A toy robot with a card body wears an antenna on its lid. A child pushes it in last, with no glue or tool.

- The lid is 1 mm card; its top face is the datum, z = 0.
- The lid has a vee-shaped slit, 1.2 mm wide. Its two arms are 40 degrees out of line and meet in a sharp corner. Each arm is 8.8 mm long on the outside of the vee and 8.4 mm on the inside.
- The space under the slit is free for 15 mm.
- The antenna may rise 70 mm above the lid.
- It must stand upright by itself, stay in when the robot is lifted and shaken, and have no sharp tip.
- Use is indoors and dry; 100,000 a year.

The slit's vee suggests the answer: a flat piece of 1 mm card, die-cut, then creased down its middle by 40 degrees. The fold stiffens it, so it can stand 47 mm high on thin card.

Below the lid, a tab goes 8 mm down. It fits the slit's arms with 0.05 mm at each end and 0.2 mm across its thickness. Its lower corners are cut back to 6 mm, which lets a child find the slit. From there the edges slope out to barbs that stand 0.4 mm proud. They begin 1.1 mm under the datum, so they spring out just beneath the 1 mm lid.

Above the lid each wing widens to 15.5 mm. These shoulders rest on the card and stop the tab going too deep. The wings grow to 17 mm at 16.5 mm up, then taper to the top, where the outer corner has a 1.5 mm radius.

CAD program (CadQuery, mm):

```python
"""Antenna. Creased down its middle, which points to -y."""

import cadquery as cq

CARD = 1.0  # board of the lid and the antenna
CREASE = 1.0  # inner radius of a fold
SLIP = 0.1  # between two layers of board, and in a slip fit
FOLD = CREASE + CARD  # outer radius of a fold
ANTENNA_FOLD, ANTENNA_TIP_R = 40, 1.5
ANTENNA_TAB, ANTENNA_BARB = 8, 0.4
ANTENNA_WING = [(0, -8), (ANTENNA_TAB - 2, -8), (ANTENNA_TAB + ANTENNA_BARB, -2.2), (ANTENNA_TAB + ANTENNA_BARB, -CARD - SLIP),
                (ANTENNA_TAB, -CARD - SLIP), (ANTENNA_TAB, 0), (15.5, 0), (17, 16.5), (3.2, 47), (0, 47)]

wing = (
    cq.Workplane("XZ", origin=(0, CARD, 0))
    .polyline(ANTENNA_WING).close()
    .extrude(CARD)
    .edges("|Y").edges(">Z").edges(">X").fillet(ANTENNA_TIP_R)
    .rotate((0, FOLD, 0), (0, FOLD, 1), ANTENNA_FOLD / 2)
)

bottom, top = ANTENNA_WING[0][1], ANTENNA_WING[-1][1]
crease = (
    cq.Workplane("YZ")
    .moveTo(0, bottom)
    .rect(CARD, top - bottom, centered=False)
    .revolve(ANTENNA_FOLD / 2, (FOLD, 0), (FOLD, 1))
)

result = wing.union(crease).mirror("YZ", union=True)
```
